This part is the fixed half of a drone's hand-tightened arm coupling. Positions run along the arm's axis from the joint face, inward.
- Inboard: an aluminium tube, 40 mm outside, ending at 20.5 mm. It must take the arm's load.
- Around it: a plastic stub, bored 51.6 mm and 54 mm outside, ending at 10 mm. Four M2 screws come in radially at 24 mm, at 55, 135, 225 and 305°.
- Outboard: the arm's nose, 46.9 mm in diameter and 16 mm long, with a 50.4 mm flange that lands on the joint face. An O-ring of 44 x 1.5 mm round the nose, in a groove 44.6 mm in diameter centred at 13 mm, must seal in this part's bore.
- The nose has two 3 mm radial pins centred at 8.5 mm, reaching radius 24.8 mm, at 0 and 135°. Other arms, with pins 90° apart, must not enter.
- A union nut, M52 x 1, reaches back to 8.8 mm. An O-ring of 50 x 1.5 mm must sit under its rear edge.
- Load: 39 N upward, 263 mm outboard, so 10.3 N m at the face.
- Outdoor use; 300 a year.

Nearly every surface is round and must share one axis, so I turn it from 6061 and mill the slots.

The 47 mm pilot bore is 22 mm deep and takes the nose with 0.08 mm of play. It squeezes the nose's O-ring from 1.5 to 1.2 mm, or by 20%, and its mouth opens to 48 mm to let the ring in at 47.6 mm. Behind it a web closes in on the tube and is tapped for the four M2 screws. A sleeve only 0.8 mm thick carries the bore on, so the tube is gripped over 17 mm for very little metal.

Outside come the M52 x 1 thread and a 2 mm wide groove for the nut's O-ring. A 1 mm flange of 54 mm covers the stub's end. A waist of 49 mm, 9 mm long, holds glue against the stub; it leaves a 1 mm wall, where 11 N m gives only 6 MPa.

Two slots at 0 and 135°, 3.08 mm wide and 10.5 mm deep, admit the pins and flare by 0.6 mm a side at the mouth. They end 2.5 mm before the centre of the nose's O-ring, but the ring crosses them whenever the arm goes in, and their edges are drawn sharp. These must be rounded by 0.3 mm where they meet the bore, or they can nick the ring and let water past. An arm with pins at 90° is stopped at the face.

The model, in CadQuery:

```python
"""Socket CCW. The origin is in the joint face and z runs outboard, so the brief's inward positions are negative here."""

import math

import cadquery as cq

BOND, FILL = 0.1, 0.2                          # glue gap a side: at machined faces; at moulded, printed and laser-cut ones
STUB_TO = 227
STUB_END_D = 54
STUB_BORE = 51.6
FACE_R = 237
STUB_END = STUB_TO - FACE_R
THREAD_D = 52
RELIEF_W = 2
RELIEF_D = 50.2
SOCKET_D, SOCKET_L, SOCKET_WEB, SOCKET_SLEEVE = STUB_BORE - 2 * FILL, 39, (-26, -22), 0.8
WAIST_D, SOCKET_WAIST = 49, (-21, -12)         # a groove that holds the glue
PILOT_D = 47
KEY_D = 3
KEY_PLAY = 0.08
KEY_SLOT, KEY_LEAD = 10.5, 0.6
KEYS_CCW = (0, 135)
SOCKET_SCREWS, SOCKET_SCREW_Z = (55, 135, 225, 305), -24   # uneven, so that the electrical connector's holder, which sits on the screws' tips inside the tube, fits one way only
STUB_SPAR_D = 40


def turned(*profile):
    """The (r, z) outline revolved about z."""
    return cq.Workplane("XZ").polyline(profile).close().revolve(360, (0, 0, 0), (0, 1, 0))


def cross_holes(z, angles, d=STUB_END_D):
    """Places round a tube of this diameter, each pointing outward."""
    directions = [(math.cos(math.radians(a)), math.sin(math.radians(a))) for a in angles]
    return [cq.Plane(origin=(d / 2 * x, d / 2 * y, z), xDir=(0, 0, -1), normal=(x, y, 0)) for x, y in directions]


def socket_holes():
    return cross_holes(SOCKET_SCREW_Z, SOCKET_SCREWS)


keys = KEYS_CCW

sleeve, waist, thread, pilot, flange, root = SOCKET_D / 2, WAIST_D / 2, THREAD_D / 2, PILOT_D / 2, STUB_END_D / 2, RELIEF_D / 2
bore, shoulder, (back, front), (far, near) = STUB_SPAR_D / 2 + BOND, STUB_END + 1, SOCKET_WEB, SOCKET_WAIST
half = (KEY_D + KEY_PLAY) / 2

part = turned((bore + 0.3, -SOCKET_L), (bore + SOCKET_SLEEVE, -SOCKET_L), (bore + SOCKET_SLEEVE, back), (sleeve - 0.5, back), (sleeve, back + 0.5),
              (sleeve, far), (waist, far), (waist, near), (sleeve, near), (sleeve, STUB_END), (flange, STUB_END), (flange, shoulder),
              (root, shoulder), (root, shoulder + RELIEF_W), (thread, shoulder + RELIEF_W), (thread, -0.7), (thread - 0.7, 0), (pilot + 0.5, 0), (pilot, -0.9),
              (pilot, front), (bore, front), (bore, 0.3 - SOCKET_L))

for place in socket_holes():                    # M2
    part = part.cut(cq.Workplane(place).circle(1).extrude(-STUB_END_D / 4))

key_slot = (
    cq.Workplane("YZ")
    .polyline([(-half, -KEY_SLOT), (half, -KEY_SLOT), (half, -KEY_LEAD), (half + KEY_LEAD, 0), (-half - KEY_LEAD, 0), (-half, -KEY_LEAD)])
    .close()
    .extrude(flange)
)
for a in keys:
    part = part.cut(key_slot.rotate((0, 0, 0), (0, 0, 1), a))

result = part
```
